Outer half of a toy robot's left leg, which swings 12° each way. Places are (back, up) from the hip axis; "out" is from the parting plane.

1. Hip shaft 5 mm, fixed. The inner half bears on it 2.3 inboard, and a cap closes it 24.7 out.
2. A second fixed shaft, 5 mm, at (12, 5), passes through the leg to that cap. A link, 7 mm thick and centred 17.5 out, hangs from it inside the leg and must stay in line during assembly.
3. A 4 mm peg from the inner half, at (-13, 0), ends 18.5 out.
4. Ankle pin 3 mm at (0, -112), ending 45 out. The foot's tower reaches 32.4 out. The foot's top, 116 below the hip, tilts 12° against the leg.
5. Screw tubes of the inner half end at (-8, -20), (-7, -54), (-10, -94), (22.5, -74) and (26, -98), at 14, 16, 22, 18 and 22 out.
6. The fist hangs 32.5 out, down to 33 below the hip.
7. A child shoves the foot sideways with 25 N, 140 below the hip.

100,000 a year.

Hip block, thigh and flared shin are one ABS shell with 2 mm walls, so no joint is needed at the knee. The thigh stays within 30.5 mm and clears the fist.

A sideways shove gives 25 x 140 = 3.5 N m at the hip. Between the two ends of the leg's bearing, about 26 mm apart, that is 135 N. The bore is true to 5.1 mm for the last 2.5 mm at the outer face, so the pressure is 11 MPa. The small play of 0.1 mm keeps the leg from wobbling.

The second shaft stands in a curved stroke of 12° each way, so it gets a slot 6 mm wide and nearly 12 long. The peg's end has a seat tied to the front wall. A small fork holds the link in line while the shafts go in.

Five bosses meet the screw tubes. The ankle's boss stops 0.2 mm from the tower. The hem rises at front and back to let the foot tilt. It runs the way the mould opens, with 0.6° of draft, so the two halves of the mould form it without a slide.

CAD program (FreeCAD, mm):

```python
"""Left leg outer. The origin is on the floor, under the middle of the hip axis: x runs out, y back and z up.
The hip axis is at z = 158, and the parting plane at x = 28.5."""

import math
import FreeCAD as App
import Part
from FreeCAD import Vector

WALL = 2
RIB_DRAFT = 0.6
SKIN_DRAFT = 1.5
FIN_DRAFT = 0.5
LAP, LAP_PLAY = 1.2, 0.1  # the lapped edge between two shells
PLAY = 0.2  # on the diameter of a pivot
FAR = 70  # past the outside of any shell
BOSS_D = 5.5
PILOT_D = 2.1
PILOT_DEPTH = 16
PIN_D = 3
CLOSE_PLAY = 0.1
HIP_Z = 158
ANKLE_Z = 46
STRIDE = 12
FOOT_X = 46
LINK_OFFSET = (12, 5)  # of the link's pins from hip and ankle, back and up
HIP_SHAFT_D = 5
HIP_BOSS_D = 8.4
PEG_Y = -13
PEG_D = 4
PEG_TIP_X = 12
PEG_L = 35
LEG_X, LEG_BOSS_X = 28.5, 39
HIP_BLOCK, HIP_BLOCK_X = [(-19, 140, 5), (21, 140, 5), (21, 176, 18), (-19, 176, 18)], 53
THIGH, THIGH_X = [(-17, 90, 5), (20.5, 90, 5), (22, 154, 5), (-20.5, 154, 5)], 59
THIGH_SEAM = (149, 1.2, 0.6)  # height, width, depth
SHIN = [(34, 12, 77.5, -27, 38, 12, 8.5, 13), (62, 13.3, 73.5, -23, 36, 12, 7.5, 12), (97, 17, 67, -18, 29, 10, 6.5, 10),
        (110, 20, 64, -13, 23.5, 7.3, 6, 7), (118.5, 23, 61.5, -7, 16, 4.6, 5, 5)]
SHIN_HEM = [(-45, 20), (55, 20), (55, 49), (33, 49, 4), (15, 37.5, 4), (-11, 37.5, 4), (-23, 49, 2), (-45, 49)]
CALF_AT, CALF_D, CALF_X, CALF_H = (5, 66), 38, 80, 20
LEG_SCREWS = [(-8, 138, 14), (-7, 104, 16), (-10, 64, 22), (22.5, 84, 18), (26, 60, 22)]
ANKLE_PIN_L = 55
LINK_T = 3.6
LINK_RIB = (2, 7)
LINK_GUIDE_Z, LINK_GUIDE_T, LINK_GUIDE_Y = 146, 1.2, (6.8, 16.7)  # the fork that holds the link's eye in line with its shaft
LID_W = 14.9
SECTION_MARGIN = 0.1  # the shin's sections start this far below the rim, and are trimmed flat

# Local x runs along y, local y along z, and local z along x
YZ_PLANE = App.Placement(Vector(0, 0, 0), App.Rotation(Vector(1, 1, 1), 120))
LEG_PLANE = App.Placement(Vector(LEG_X, 0, 0), App.Rotation(Vector(1, 1, 1), 120))


def slope(degrees):
    return math.tan(math.radians(degrees))


def rectangle(u0, u1, v0, v1, r=0):
    return [(u0, v0, r), (u1, v0, r), (u1, v1, r), (u0, v1, r)]


def centred(size, u=0, v=0, r=0):
    return rectangle(u - size[0] / 2, u + size[0] / 2, v - size[1] / 2, v + size[1] / 2, r)


def outline(corners, inset=0.0, w=0.0):
    """A closed wire at height w through corners (u, v) or (u, v, radius), moved inward by inset."""
    points = [Vector(c[0], c[1], w) for c in corners]
    if sum(a.cross(b).z for a, b in zip(points, points[1:] + points[:1])) < 0:
        return outline(corners[::-1], inset, w)
    bends = []
    for k, corner in enumerate(corners):
        p = points[k]
        a = (points[k - 1] - p).normalize()
        b = (points[(k + 1) % len(points)] - p).normalize()
        half, middle = math.acos(a.dot(b)) / 2, (a + b).normalize()
        convex = 1 if b.cross(a).z > 0 else -1
        p = p + middle * (convex * inset / math.sin(half))
        r = max(corner[2] - convex * inset, 0.2) if len(corner) > 2 and corner[2] else 0
        bends.append((p + a * (r / math.tan(half)), p + middle * (r / math.sin(half) - r), p + b * (r / math.tan(half)), r))
    edges = []
    for (start, middle, end, r), after in zip(bends, bends[1:] + bends[:1]):
        if r:
            edges.append(Part.Arc(start, middle, end).toShape())
        edges.append(Part.LineSegment(end, after[0]).toShape())
    return Part.Wire(edges)


def prism(corners, w0, w1, draft=0.0, inset=0.0, edge=0.0, at=App.Placement()):
    """The outline at w0, run to w1. It narrows by draft on the way, and its far edge has the radius edge."""
    near = outline(corners, inset, w0)
    if draft:
        far = outline(corners, inset + abs(w1 - w0) * slope(draft), w1)
        solid = Part.makeLoft([near, far], True, True)
    else:
        solid = Part.Face(near).extrude(Vector(0, 0, w1 - w0))
    if edge:
        solid = solid.makeFillet(edge, [e for e in solid.Edges if abs(e.CenterOfMass.z - w1) < 0.001])
    return solid.transformed(at.toMatrix())


def rib(u0, u1, v0, v1, tip, root, at):
    """A rib with these sizes at its tip, thicker toward its root."""
    return prism(rectangle(u0, u1, v0, v1), tip, root, -RIB_DRAFT, at=at)


def fin(u0, u1, v0, v1, tip, root, at):
    """A rib with the least draft, which keeps its root thin."""
    return prism(rectangle(u0, u1, v0, v1), tip, root, -FIN_DRAFT, at=at)


def peg(u, v, d, tip, root, at):
    """A round post, d across at its tip and wider toward its root."""
    length = root - tip
    solid = Part.makeCone(d / 2, d / 2 + length * slope(RIB_DRAFT), length, Vector(u, v, tip))
    solid.rotate(Vector(u, v, 0), Vector(0, 0, 1), 53)
    return solid.transformed(at.toMatrix())


def bore(u, v, d, mouth, end, at, lead=0.3, land=3.0):
    """A hole with a lead-in at its mouth. It has its size over the length land at its end."""
    sloped = max(end - mouth - land, 0)
    r = d / 2 + sloped * slope(RIB_DRAFT)
    step = [(d / 2, end - land)] if land and sloped > 2 * lead else []
    corners = [(0, mouth - 1), (r + lead, mouth - 1), (r + lead, mouth), (r, mouth + lead), *step, (d / 2, end), (0, end)]
    return turned(corners, at * App.Placement(Vector(u, v, 0), App.Rotation()))


def pilot(u, v, mouth, end, at, d=PILOT_D):
    """The hole for a thread-forming screw, d across at its mouth."""
    return bore(u, v, d - 2 * (end - mouth) * slope(RIB_DRAFT), mouth, end, at, d / 10, 0)


def turned(corners, at):
    """The outline (r, z) turned about Z."""
    face = Part.Face(outline(corners))
    face.rotate(Vector(0, 0, 0), Vector(1, 0, 0), 90)
    face.rotate(Vector(0, 0, 0), Vector(0, 0, 1), 53)
    return face.revolve(Vector(0, 0, 0), Vector(0, 0, 1), 360).transformed(at.toMatrix())


def even(rows, count):
    """Rows at even steps, on curves that pass through the given ones and never overshoot them."""
    steps = [math.hypot(b[0] - a[0], max(abs(q - p) for p, q in zip(a[1:4], b[1:4]))) for a, b in zip(rows, rows[1:])]
    rates = [[(q - p) / h for p, q in zip(a, b)] for a, b, h in zip(rows, rows[1:], steps)]
    slopes = [rates[0], *([2 * p * q / (p + q) if p * q > 0 else 0 for p, q in zip(a, b)] for a, b in zip(rates, rates[1:])), rates[-1]]
    out = []
    for i in range(count):
        s, k = i * sum(steps) / (count - 1), 0
        while k < len(steps) - 1 and s > steps[k]:
            s, k = s - steps[k], k + 1
        t, h = s / steps[k], steps[k]
        out.append([(1 + 2 * t) * (1 - t) ** 2 * a + t * (1 - t) ** 2 * h * p + t * t * (3 - 2 * t) * b + t * t * (t - 1) * h * q
                    for a, b, p, q in zip(rows[k], rows[k + 1], slopes[k], slopes[k + 1])])
    return out


def rim(inset):
    """The w at which the half begins. The rooms inside run 1 further, so that they open it."""
    return -1 if inset > 0.5 else 0


def lap():
    """What is taken from the rim of the half to leave its lip."""
    skin = leg_skin(WALL / 2 + LAP_PLAY)
    footprint = min(skin.Faces, key=lambda f: f.CenterOfMass.x)
    slab = Part.makeBox(200, 1000, 1000, Vector(LEG_X + LAP - 200, -500, -500))
    return slab.cut(footprint.extrude(Vector(4, 0, 0)))


def bosses(places, at, root=FAR):
    return [peg(u, v, BOSS_D, w, root, at).cut(pilot(u, v, w, w + PILOT_DEPTH, at)) for u, v, w in places]


def shin_section(row, inset):
    z, _, outer, front, back, _, across, along = row
    high = outer - LEG_X
    lean, r = (high - across) * slope(SKIN_DRAFT), 3.5
    foot, spread = rim(inset) - inset - SECTION_MARGIN, SECTION_MARGIN * slope(SKIN_DRAFT)
    corners = [(front - spread, foot), (front + lean, high - across, r), (front + along, high, r),
               (back - along, high, r), (back - lean, high - across, r), (back + spread, foot)]
    wire = outline(corners, inset)
    wire.Placement = App.Placement(Vector(LEG_X, 0, z), App.Rotation(Vector(1, 1, 0), 180))
    return wire


def leg_skin(inset):
    """Hip block, thigh and faceted shin in one, with the round boss on the outside of the calf."""
    base = rim(inset)
    hip, thigh = [prism(corners, base, x - LEG_X - inset, SKIN_DRAFT, inset, 3.5 - inset, LEG_PLANE)
                  for corners, x in ((HIP_BLOCK, HIP_BLOCK_X), (THIGH, THIGH_X))]
    shin = Part.makeLoft([shin_section(row, inset) for row in even(SHIN, 12)], True, False, False, 8)
    bottom, top = SHIN[0][0] + 2.5 - inset, SHIN[-1][0] - 0.5 - inset
    shin = shin.common(Part.makeBox(200, 1000, top - bottom, Vector(LEG_X + base, -500, bottom)))
    root, top, r = CALF_X - CALF_H - LEG_X, CALF_X - LEG_X - inset, CALF_D / 2 - inset
    calf = turned([(0, root), (r + 4, root), (r + 2.5, top - 9, 6), (r - 2, top - 2, 4), (r - 6, top, 4), (0, top)],
                  LEG_PLANE * App.Placement(Vector(*CALF_AT, 0), App.Rotation()))
    return hip.multiFuse([thigh, shin, calf]).removeSplitter()


def shin_hem():
    return prism(SHIN_HEM, LAP - 4, FAR, -RIB_DRAFT, at=LEG_PLANE)


def leg_holes():
    """The hip's bearing, the seat of the peg and the slot in which the link's shaft stands."""
    r, middle = math.hypot(*LINK_OFFSET), math.degrees(math.atan2(LINK_OFFSET[1], LINK_OFFSET[0]))
    face, bearing = HIP_BLOCK_X, HIP_SHAFT_D + CLOSE_PLAY
    slot = centred((HIP_SHAFT_D + 1, 2 * r * math.sin(math.radians(STRIDE)) + HIP_SHAFT_D + 1.4), r, 0, HIP_SHAFT_D / 2 + 0.4)
    slot = prism(slot, face - (WALL + 0.5), face + 1,
                 at=YZ_PLANE * App.Placement(Vector(0, HIP_Z, 0), App.Rotation(Vector(0, 0, 1), middle)))
    return [slot, bore(0, HIP_Z, bearing, LEG_BOSS_X, face + 0.5, YZ_PLANE),
            bore(PEG_Y, HIP_Z, PEG_D + PLAY, LEG_BOSS_X, PEG_TIP_X + PEG_L, YZ_PLANE)]


def leg_pivots():
    """The bosses of the hip, of the peg and of the ankle pin."""
    tip, root = FOOT_X + LID_W + 0.2, LEG_X + FAR
    ankle = peg(0, ANKLE_Z, 6.4, tip, root, YZ_PLANE).cut(bore(0, ANKLE_Z, PIN_D, tip, FOOT_X + ANKLE_PIN_L / 2 + 0.2, YZ_PLANE))
    r = PEG_D / 2 + 1.2
    seat = peg(PEG_Y, HIP_Z, 2 * r, LEG_BOSS_X, root, YZ_PLANE)
    tie = rib(PEG_Y - 8, PEG_Y - 1, HIP_Z - 2.2, HIP_Z + 2.2, LEG_BOSS_X + 0.3, root, YZ_PLANE)
    seat = seat.fuse(tie).removeSplitter()  # tied to the front wall
    return [peg(0, HIP_Z, HIP_BOSS_D, LEG_BOSS_X, root, YZ_PLANE), seat, ankle]


def link_guide():
    (front, back), z = LINK_GUIDE_Y, LINK_GUIDE_Z
    guide = fin(front - 3, 30, z - LINK_GUIDE_T / 2, z + LINK_GUIDE_T / 2, FOOT_X - LINK_T, LEG_X + FAR, YZ_PLANE)
    return guide.cut(rib(front, back, z - 3, z + 3, FOOT_X + LINK_RIB[1] / 2 + 0.4, FOOT_X - 10, YZ_PLANE))


def thigh_seam():
    z, width, depth = THIGH_SEAM
    inner = prism(THIGH, -5, THIGH_X - LEG_X - depth, SKIN_DRAFT, depth - 0.1, 3.5 - depth, LEG_PLANE)
    return prism(rectangle(-30, 30, z - width / 2, z + width / 2), -3, 40, -RIB_DRAFT, at=LEG_PLANE).cut(inner)


def calf_groove():
    return turned([(9, 0.5), (9.7, -0.5), (10.5, -0.5), (11.2, 0.5)],
                  LEG_PLANE * App.Placement(Vector(*CALF_AT, CALF_X - LEG_X), App.Rotation()))


def make_left_leg_outer():
    leg = leg_skin(0)
    leg = leg.cut([thigh_seam(), calf_groove()])
    leg = leg.cut(lap())
    # The room inside, less the bosses and ribs that stand in it
    room = leg_skin(WALL).cut([*bosses(LEG_SCREWS, LEG_PLANE), *leg_pivots(), link_guide()])
    leg = leg.cut(room)
    leg = leg.cut([shin_hem(), *leg_holes()])
    return leg.removeSplitter()


result = make_left_leg_outer()
Part.show(result)
```
